- Housing of the oil damper that brakes an artificial knee. Datum: its pivot axis, z up the rod.
- Two 8 mm pivot pins enter from the sides at z 0, to 13.5 mm from the centre. It swings in a channel 45 mm wide, whose 5 mm walls hold the pins in bushes.
- Above: a 24 mm piston working between z 9 and 66; a gland with M27 × 1 thread from z 87 to 79, then a 25 mm spigot to z 68.
- Below: a sprung 22 mm reservoir piston rising to z -2; an M24 × 1 cap, outer face at z -52.
- Two 6 mm rotary valves enter from below, 19 mm behind the rod's axis and 7.5 mm to each side. Flange face z -10.5, outlets z -0.8, inlets z 10. In that face a 2 mm pin, 5.2 mm from each valve's axis, stops its turn, and two M2.5 screws, 19 mm behind the rod's axis and 17 mm to each side, hold the plate of the valves' motors.
- When the wearer kneels, the thigh socket's adapter comes close behind the top, above z 78.
- Bending: cylinder, first valve, one-way valve, rod side; surplus to the reservoir. Stretching: rod side, second valve, reservoir; a one-way valve refills the cylinder.
- 125 bar in the cylinder, so 5.7 kN on the pins.
- 500 a year.

One block holds cylinder, reservoir, valves and every passage, so there are no hoses or outside joints to leak. It is milled from 7075, half the outline and one main bore from each end. The passages are then drilled in a jig, and their open ends plugged.

A 7 mm bulkhead parts cylinder from reservoir and holds the refill valve in its middle. The thinnest wall round the chamber below the piston, in front, is 4.5 mm. That is a thick wall for a 12 mm radius, so the stress peaks at the bore: 12.5 MPa × (16.5² + 12²) / (16.5² - 12²) gives 41 MPa. The valves and the long passages lie in the thicker back.

The body is 42 mm wide, which leaves 1.5 mm each side in the channel. The pin holes are 7.5 mm deep and stop 2.5 mm short of the reservoir. Each bears 2.8 kN on 7.5 × 8 mm, or 47 MPa on average. But the channel's wall takes that load about 7.6 mm outside the middle of the hole, and the tilt raises the pressure at the mouth by 1 + 6 × 7.6 / 7.5, to about 330 MPa. 7075 yields at about 500 MPa, but that is the limit for a single load. This one returns step after step, on top of the press fit's own stress. Whether the holes last is therefore open: an endurance test of the knee, over three million steps as is usual for artificial legs, must show that the pins stay tight.

Seals and valves would wear bare aluminium. The body is therefore hard anodised 80 µm, and cylinder, gland seat, reservoir and valve bores are honed afterwards, since half the coat grows inward. Threads, pin holes and the seats of plugs and one-way valves are masked: the coat would narrow a pin hole by 0.08 mm and triple the pin's press fit of 0.04 mm.

The model, in CadQuery:

```python
"""Damper body. Bending drives the oil through the flexion spool, and on through a check valve to the rod side; what the rod displaces goes to the reservoir.
Stretching drives it down the gallery and through the extension spool to the reservoir, and a check valve in the bulkhead refills the cylinder."""

import math
import cadquery as cq

DOWEL = 2
DAMPER_PIN_SEAT = 7.97
DAMPER_ENDS, DAMPER_BORE, DAMPER_HALF, DAMPER_BACK, DAMPER_WAIST = (-52, 87), 24, 21, -27, (-23.5, 17)
BULKHEAD, VALVE_FACE, REFILL_AT = (1, 8), -10.5, (0, 0)
RESERVOIR_D = 27
RESERVOIR_BORE = 22
CAP_THREAD = 24
CAP_LENGTH = 4
CAP_SEAT = 8
GLAND_THREAD = 27
GLAND_LENGTH = 19
GLAND_SPIGOT = 11
GLAND_SEAT = 25
TRANSFER, TRANSFER_AT = (20, 3), (-8.8, -2.7, 65)  # a crescent that joins the rod side to both galleries
PASSAGE_TOP, PASSAGE_D, GALLERY_D, CHECK_SEAT, CHECK_VALVE, PORT_D, PORT_PLUG, FILLER_DEPTH = 78, 3.8, 4.2, 50, (5, 6), 3, 4, 7.5
SPOOL_D = 6
SPOOL_LENGTH = 27
STOP_PIN_R = 5.2
SPOOLS, GALLERY, PORTS, VALVE_PLATE_SCREWS = [(-19, -7.5, 0), (-19, 7.5, -90)], (-19, 0), (-0.8, 10), [(-19, -17), (-19, 17)]  # a spool: place, and the way to its inlet


def turned(profile):
    """Revolves (radius, z) points about z."""
    return cq.Workplane("XZ").polyline(profile).close().revolve(360, (0, 0), (0, 1))


def bore(start, d, depth, plane="XY"):
    """A cylinder to cut, along the plane's normal; a negative depth goes against it."""
    return cq.Workplane(plane, origin=start).circle(d / 2).extrude(depth)


PITCH = {2.5: 0.45}
PORT_PLACES = [
    *(("YZ", (DAMPER_BACK, y, PORTS[0]), 21.5) for _, y, _ in SPOOLS),
    ("YZ", (DAMPER_BACK, SPOOLS[0][1], PORTS[1]), 20),
    ("XZ", (GALLERY[0], DAMPER_HALF, PORTS[1]), DAMPER_HALF),
]
LEAD_INS = [(GLAND_THREAD - 1, DAMPER_ENDS[1] - 11, -1), (GLAND_SEAT, TRANSFER_AT[2] - 0.5, -1), (CAP_THREAD - 1, DAMPER_ENDS[0] + CAP_SEAT, 1)]


def damper_block(back, start, stop):
    side = [(back, DAMPER_HALF), (7, DAMPER_HALF), (16.5, 9)]
    block = (
        cq.Workplane("XY", origin=(0, 0, start))
        .polyline([(x, -y) for x, y in side] + side[::-1])
        .close()
        .extrude(stop - start)
    )
    for (x, _), r in zip(side, (2, 3, 8)):
        block = block.edges("|Z").filter(lambda e: abs(e.Center().x - x) < 0.01).fillet(r)
    return block


(low, high), (check_d, check_length) = DAMPER_ENDS, CHECK_VALVE
damper = damper_block(DAMPER_BACK, VALVE_FACE, DAMPER_WAIST[1]).union(damper_block(*DAMPER_WAIST, high))

# clears the socket's adapter when kneeling
damper = damper.cut(cq.Workplane("XY").box(15.5, 60, high - PASSAGE_TOP, centered=(False, True, False)).translate((-30, 0, PASSAGE_TOP)))

damper = damper.union(cq.Workplane("XY", origin=(0, 0, low)).circle(RESERVOIR_D / 2).extrude(VALVE_FACE - low))
damper = damper.cut(bore((0, 0, high), DAMPER_BORE, BULKHEAD[1] - high))
damper = damper.cut(bore((0, 0, low), RESERVOIR_BORE, BULKHEAD[0] - low))
for d, z, inward in LEAD_INS:
    mouth, tip = low if inward > 0 else high, z + inward * 0.5 / math.tan(math.radians(30))
    damper = damper.cut(turned([(0, mouth), (d / 2, mouth), (d / 2, z), (d / 2 - 0.5, tip), (0, tip)]))
damper = damper.cut(bore((0, 0, high), GLAND_THREAD, GLAND_SPIGOT - GLAND_LENGTH))
damper = damper.cut(bore((0, 0, low), CAP_THREAD, CAP_LENGTH + 1.5))
damper = damper.cut(bore(TRANSFER_AT, *TRANSFER))

for (x, y), start, seat, top in (
    (SPOOLS[0][:2], PORTS[1], CHECK_SEAT, PASSAGE_TOP),
    (REFILL_AT, BULKHEAD[0], BULKHEAD[1] - check_length, BULKHEAD[1]),
):
    damper = damper.cut(bore((x, y, start), PASSAGE_D, seat - start))
    damper = damper.cut(bore((x, y, seat), check_d, top - seat))
damper = damper.cut(bore((*SPOOLS[0][:2], PASSAGE_TOP), 6, -FILLER_DEPTH))

damper = damper.cut(bore((*GALLERY, VALVE_FACE), GALLERY_D, PASSAGE_TOP - VALVE_FACE))
damper = damper.cut(bore((*GALLERY, PASSAGE_TOP), 5, -FILLER_DEPTH))
damper = damper.cut(bore((*GALLERY, VALVE_FACE), 5, FILLER_DEPTH))

spool = turned([(0, 0), (SPOOL_D / 2 + 0.3, 0), (SPOOL_D / 2, 0.3), (SPOOL_D / 2, SPOOL_LENGTH + 2), (0, SPOOL_LENGTH + 2 + 0.3 * SPOOL_D)])
stop_pin = bore((-STOP_PIN_R, 0, 0), DOWEL, 4)
for x, y, turn in SPOOLS:
    for tool in (spool, stop_pin):
        damper = damper.cut(tool.rotate((0, 0, 0), (0, 0, 1), turn).translate((x, y, VALVE_FACE)))

for plane, start, depth in PORT_PLACES:
    damper = damper.cut(bore(start, PORT_D, depth, plane))
    damper = damper.cut(bore(start, PORT_PLUG, PORT_PLUG, plane))

# a blind thread has its tap drill beyond it
for x, y in VALVE_PLATE_SCREWS:
    damper = damper.cut(bore((x, y, VALVE_FACE), 2.5, 7))
    damper = damper.cut(bore((x, y, VALVE_FACE), 2.5 - PITCH[2.5], 9))

for s in (1, -1):
    damper = damper.cut(bore((0, s * DAMPER_HALF, 0), DAMPER_PIN_SEAT, s * 7.5, "XZ"))

result = damper
```
